- Left half, seen from ahead, of a drone's body, joined to the right half on the middle plane. It encloses battery and electronics, open on top.
- Datum: the keel tube's axis; s aft, h up, x outward (mm). The aircraft balances near s 0, so mass behind that is unwelcome.
- Keel: 22 diameter, right through. The wing's flat root meets the side at x 68.
- Spars cross at s -49, h 28 (20 diameter) and s 72, h 31 (16). A servo cable crosses at s -21, h 24.
- Equipment trays, 70 wide over both halves, lie at h 15 to 18, from s -245 to -66 and 85 to 283.
- Battery, 156 long: flies at s -245 to -89, up to h 66, and is changed from above. A saddle blocks the way from s -62 aft.
- Six leads leave sideways at s 17 to 50, h -3.
- Through the floor: supports 36 wide at s -212 and -150, leads at s -120, antennas at s 187, x 15.
- Ten a year.

The battery must drop in ahead of the saddle and then sit further forward than a strong nose allows an opening. So the bay starts at s -225, which gives 163 mm for the 156 mm pack, and a pocket under the deck lets it slide on to s -245. The pocket's roof is 3.3 mm at its thinnest and carries nothing.

The half is routed from a foam block, all but its rounded outer edges from the joint face, so that one clamping reaches bay, keel groove and cross holes. The bay is 35 mm deep from the middle plane, which leaves a 33 mm wall and a 12 mm floor.

Behind the balance point the block is hollowed to a 6 mm outer wall: beside the bay from s 168 to 301, and in the tail from s 316 to 358. That saves some 65 g. A 3 mm rebate round the first hollow takes a liner, so the bay wall stays smooth.

A 64 × 18 mm slot lets the six leads out, and four gaps in the floor pass supports, leads and antennas.

The part in CadQuery (millimetres):

```python
"""Left fuselage half. From the keel's axis: y is s, z is h, and outward is -x."""

import cadquery as cq

TUBE_Z = 292  # booms and keel cross y = 0 at this height
PLAY = 0.2
WING_Y, WING_Z = -126, 304
SKIN = 3
MAIN_SPAR, REAR_SPAR, LEAD_WAY = (80, 20, 20), (200, 13, 16), (107, 14, 12)  # y, z, d
WAYS = (MAIN_SPAR, REAR_SPAR, LEAD_WAY)
KEEL_SLOPE = 5
KEEL_D = 22
KEEL_FROM = -280
BODY_HALF, BODY_TO, BELLY, DECK_FRONT, DECK_REAR = 68, 365, -28, 72, 88
BODY_RADII, BODY_EDGE = (55, 20, 28, 22), 4  # nose top, tail top, tail bottom, nose bottom; round the side wall
BAY_HALF, BAY_FROM, BAY_TO, BAY_FLOOR, BAY_R = 35, -225, 310, -16, 9
NOSE_POCKET = (-247, -217, 6, 68)  # s from and to, h from and to: the battery's front end lies under the deck, with 2 of headroom
WALL_HOLLOW, TAIL_HOLLOW, HOLLOW_R, HOLLOW_WALL = (168, 301, -7, 75), (316, 358, 16, 81), 14, 6  # the shop's foam is heavy
LINER_LAP = 4  # a liner closes each wall's hollow
OUTLET_S, OUTLET_H, OUTLET = 24, -3, (64, 18)  # for the leads to the booms
BELLY_FORMERS_S = (-212, -150)
BELLY_LEG = 36
ANTENNA_S = 187
FLOOR_GAPS = [*[(s - 4, s + 4, BELLY_LEG / 2 + 1) for s in BELLY_FORMERS_S], (-136, -104, 30), (ANTENNA_S - 10, ANTENNA_S + 10, 24)]  # s from and to, half width: for legs, leads and antennas
KEEL = cq.Plane(origin=(0, 0, TUBE_Z)).rotated((-KEEL_SLOPE, 0, 0))


def way_from(frame, y, z):
    """Where a spar or the lead way crosses the y-z plane of a frame."""
    at = frame.toLocalCoords(cq.Vector(0, WING_Y + y, WING_Z + z))
    return at.y, at.z


def window(x0, x1, y0, y1, radius, depth, grow=0):
    return (
        cq.Workplane("YZ")
        .center((x0 + x1) / 2, (y0 + y1) / 2)
        .rect(x1 - x0 + 2 * grow, y1 - y0 + 2 * grow)
        .extrude(depth)
        .edges("|X")
        .fillet(radius + grow)
    )


side = -1


def body():
    corners = [(KEEL_FROM, DECK_FRONT), (BODY_TO, DECK_REAR), (BODY_TO, BELLY), (KEEL_FROM, BELLY)]
    block = cq.Workplane("YZ").polyline(corners).close().extrude(side * BODY_HALF)
    for corner, radius in zip(corners, BODY_RADII):
        middle = (side * BODY_HALF / 2, *corner)
        block = block.edges(cq.selectors.NearestToPointSelector(middle)).fillet(radius)
    return block.faces("<X").edges().fillet(BODY_EDGE)


half = body()

# bay
half = half.cut(window(BAY_FROM, BAY_TO, BAY_FLOOR, BAY_FLOOR + 2 * DECK_REAR, BAY_R, side * BAY_HALF))
half = half.cut(window(*NOSE_POCKET, BAY_R, side * BAY_HALF))
for start, end, half_width in FLOOR_GAPS:
    gap = cq.Workplane("XY").box(2 * half_width, end - start, -2 * BELLY, centered=(True, False, False))
    half = half.cut(gap.translate((0, start, 2 * BELLY)))

for hollow in (WALL_HOLLOW, TAIL_HOLLOW):
    half = half.cut(window(*hollow, HOLLOW_R, side * (BODY_HALF - HOLLOW_WALL)))
half = half.cut(window(*WALL_HOLLOW, HOLLOW_R, side * (BAY_HALF + SKIN), LINER_LAP))

half = half.cut(cq.Workplane("XZ").circle((KEEL_D + PLAY) / 2).extrude(2 * BODY_TO, both=True))

for y, z, d in WAYS:
    half = half.cut(
        cq.Workplane("YZ").moveTo(*way_from(KEEL, y, z)).circle((d + PLAY) / 2).extrude(side * BODY_HALF)
    )
half = half.cut(cq.Workplane("YZ").center(OUTLET_S, OUTLET_H).slot2D(*OUTLET).extrude(side * BODY_HALF))

result = half
```
